**Adjustable stop for a small rocking anvil**
- The anvil helps to cut component leads. At rest a spring tips it against this stop, which so sets the gap between the cutting edges. The gap must be finely adjustable from behind, to make up machining errors of some tenths of a millimetre, and then stay put.
- Positions from the anvil's pivot: cutting edge 16.6 mm above; hole for the stop 5.8 mm outward and 6 mm above; the anvil's upright flank, which meets the stop, 4 mm outward.
- The hole is 3.98 mm in diameter, through a plate 6.7 mm thick. An M3 thread meets it from above.
- In front of the plate the anvil lies from 0.1 to 4.2 mm. A moving arm passes at 4.3 mm.
- The spring presses with 1.5 N, 7 mm below the pivot. The anvil knocks back on the stop up to six times a second. A lead tips it off the stop, until a fixed pin 10.5 mm below the pivot halts its tail after 0.09 mm.
- 120 a year; indoors.

A fine setting in so little room calls for an eccentric. The shank is 3.96 mm in diameter and turns in its hole; a 3.3 mm stub in front stands 0.3 mm off its axis. Started 60° away from the anvil, the stub reaches 0.15 + 1.65 = 1.8 mm from the axis, just to the anvil's flank.

Turning it further away lets the flank move outward by up to 0.45 mm, and the edge by 16.6 / 6 = 2.8 times as much. Near its starting place each degree shifts the edge by about 0.013 mm.

A 3 mm stub would reach the flank only at the end of its throw, and could only let the edge move outward, toward the arm's: an error that leaves the gap too small could not be made up. The 3.3 mm stub, which still lies within the shank's outline, can make up 0.15 mm at the flank the other way too, which is 0.4 mm at the edge.

That makes up errors of the hole and the flank. An edge that itself stands too far out is another matter: the fixed pin lets it back by only 0.09 × 16.6 / 10.5 = 0.14 mm, and the anvil needs that to rock. Such an edge must be ground back to its place.

The stub is 4 mm long. It backs nearly the whole thickness of the anvil and stays 0.3 mm clear of the arm. The shank is as long as the plate is thick, with a 0.8 mm screwdriver slot in its rear end. A set screw from above locks it.

The steady force is under 2 N, but the anvil strikes the stub thousands of times an hour, and wear would change the gap. So the pin is O1, turned, with the stub milled, then hardened and ground.

CAD program (OpenSCAD, mm):

```openscad
// Eccentric pin. Turned by its slot to set the gap between anvil and arm, then locked by a set screw from above.
// Drawn standing on its stub: the origin is on the shank's axis at the plate's front face, z points to the machine's rear, and the anvil lies toward -x.

$fn = 96;
eps = 0.01;

PRESS = 0.02;
SLIP = 0.02;
TOOL_BACK = 14;
ANVIL_Y = [3.1, 7.2];
ECCENTRIC_D = 4 - PRESS - SLIP;
START = 60;  // degrees from the anvil to the stub's throw, so that the gap can be set both ways

length = TOOL_BACK - ANVIL_Y[1] - 0.1;

module pin() {
    rotate([0, 0, START]) difference() {
        union() {
            rotate_extrude()
                polygon([
                    [0, 0],
                    [ECCENTRIC_D / 2, 0],
                    [ECCENTRIC_D / 2, length - 0.3],
                    [1.7, length],
                    [0, length]
                ]);
            translate([-0.3, 0, -4])
                cylinder(h = 4 + eps, d = 3.3);
        }
        translate([-2, -0.4, length - 1])
            cube([4, 0.8, 1 + eps]);
    }
}

pin();
```
